Under a drone's hub, this bracket holds the upper end of a strut that keeps the spray boom up. The hub's floor is a level plate 2 mm thick with a straight edge 166 mm from the hub's axis. The strut ends in a flat eye, 3 mm thick, with a hole for M3. That hole lies 154 mm from the axis and 10 mm below the plate, and the eye stands in the upright plane through the axis. The eye's flat reaches 13 mm outward from the hole, and beyond it the strut is 9 mm round. The strut slopes down and outward by 10.5°. At one of the hub's two brackets, the lip of a cable grommet under the plate reaches out to 142 mm from the axis. The strut pulls with about 40 N in a hard landing and pushes with up to 100 N when the boom is lifted by hand. Mist and rinse water reach it. 300 are needed a year.

A flat plate above and an upright eye beside it call for a plain angle. Stock 25 x 15 x 3 mm angle in 6063-T6 has both faces already, so the part is a saw cut and three drilled holes, all 3.4 mm.

The 25 mm leg lies under the plate and takes two screws, 11 and 20 mm from the corner. That keeps their heads clear of the eye's bolt and nut. The 15 mm leg hangs down beside the eye, with its hole 10 mm below the plate and 5 mm from the lower edge.

A push of 100 N, acting 10 mm below the plate, tips the bracket about its end. At 22 mm long it has 11 mm of heel to either side of the screws, so the push, taken as level, pulls on them with about 90 N together. It also passes 17 mm beside the middle of the pair, whose screws stand 9 mm apart, and so swivels the bracket: the screw nearer the eye takes about 240 N sideways, where an M3 stainless screw bears over 1 kN. The length of 22 mm also ends 1 mm inside the plate's edge, and 1 mm clear of the strut's round part and of the grommet.

The model, in build123d:

```python
"""Stay anchor.

y = 0 is the plate's underside, and y points down. x = 0 is the face that lies on the eye.
z points outward from the hub; z = 0 is 154 mm from its axis.
"""

from build123d import *

CLEAR = {3: 3.4, 4: 4.5, 6: 6.4}
ANCHOR_DROP = 10
ANCHOR_SIZE = (25, 15, 3)
ANCHOR_L = 22
ANCHOR_HOLES = (11, 20)
UP = (Align.CENTER, Align.CENTER, Align.MIN)
X = Vector(1, 0, 0)
Y = Vector(0, 1, 0)


def rod(d, at, along, length, mode=Mode.ADD):
    with Locations(Plane(at, z_dir=along)):
        Cylinder(d / 2, length, align=UP, mode=mode)


def bore(d, at, along, depth):
    rod(d, at, along, depth, Mode.SUBTRACT)


def slab(xs, ys, zs, mode=Mode.ADD):
    with Locations((sum(xs) / 2, sum(ys) / 2, sum(zs) / 2)):
        Box(*(abs(b - a) for a, b in (xs, ys, zs)), mode=mode)


def both(width):
    return -width / 2, width / 2


wide, high, wall = ANCHOR_SIZE
with BuildPart() as anchor:
    slab((0, wide), (0, wall), both(ANCHOR_L))
    slab((0, wall), (0, high), both(ANCHOR_L))
    bore(CLEAR[3], (0, ANCHOR_DROP, 0), X, wall)
    for x in ANCHOR_HOLES:
        bore(CLEAR[3], (x, 0, 0), Y, wall)

result = anchor.part
```
